Design the wall of the oil tank that surrounds a jack's cylinder. The cylinder is 42 mm across. The tank is closed by the valve base at the rear and a large nut at the front, which clamps it endways.

Each end has a 59.7 mm spigot, 3 mm long, and a shoulder out to 65 mm. The shoulders are 80.5 mm apart. On each lies a rubber gasket, 60 by 65 mm, 1.5 mm thick and squeezed to 1.25.

A full lift draws 73 mL, and the pump must not suck air at the end of it. The oil here is at practically no pressure. It is filled from the top through a hole that takes a standard 8 mm rubber plug. Damp surroundings; 100,000 a year.

With no pressure to hold, a plain tube does the job. It is S235, 63 mm outside with a 1.5 mm wall, parted off to length on a lathe so that its ends are square to the gaskets, then drilled and painted.

The 60 mm bore slips over the spigots with 0.3 mm to spare, which centres the tube. Its rim lands fully on the gaskets and stays 1 mm inside the shoulders' edge.

The length is 80.5 less two squeezed gaskets, or 78 mm. The nut can then press the gaskets to their intended 1.25 mm.

Between the spigots, the space round the cylinder is 1,442 mm² x 74.5 mm = 107 mL. That leaves at least 34 mL in the tank after a full lift, if it starts full. The 8 mm filler hole is 50 mm from the rear end.

The part in CadQuery (millimetres):

```python
"""Reservoir. Its rear end lies at z = 0 and its front toward +Z; the top, with the filler hole, faces -X."""

from math import cos, dist, radians, sin
import cadquery as cq

REAR = (0, 40)
PIVOT = (204.5, 97)
LOW = -7.5
HIGH = 78
CRANK = 60
CRANK_BACK = 9
PISTON_L = 29
FLOOR = 42
SHOULDER = 58
SPIGOT_L = 3
TANK_D = 63
TANK_WALL = 1.5
GASKET_SET = 1.25
NUT_THREAD = 11
FILLER_AT, FILLER_D = 50, 8  # along the reservoir


def polar(start, length, angle):
    return start[0] + length * cos(radians(angle)), start[1] + length * sin(radians(angle))


def drive_pin(angle):
    return polar(PIVOT, CRANK, angle - 90 - CRANK_BACK)


RAM_EYE = dist(REAR, drive_pin(LOW)) - FLOOR  # the piston bottoms when the arm is down
STROKE = dist(REAR, drive_pin(HIGH)) - FLOOR - RAM_EYE
CYLINDER_END = FLOOR + PISTON_L + STROKE  # and meets the tank nut when it is up
TANK_L = CYLINDER_END - NUT_THREAD + SPIGOT_L - SHOULDER - 2 * GASKET_SET


def ring(bore, outside, length):
    return cq.Workplane("XY").circle(outside / 2).circle(bore / 2).extrude(length)


filler = (
    cq.Workplane("YZ", origin=(-TANK_D / 2, 0, FILLER_AT))
    .circle(FILLER_D / 2)
    .extrude(5)
)
tank = ring(TANK_D - 2 * TANK_WALL, TANK_D, TANK_L).cut(filler)

result = tank
```
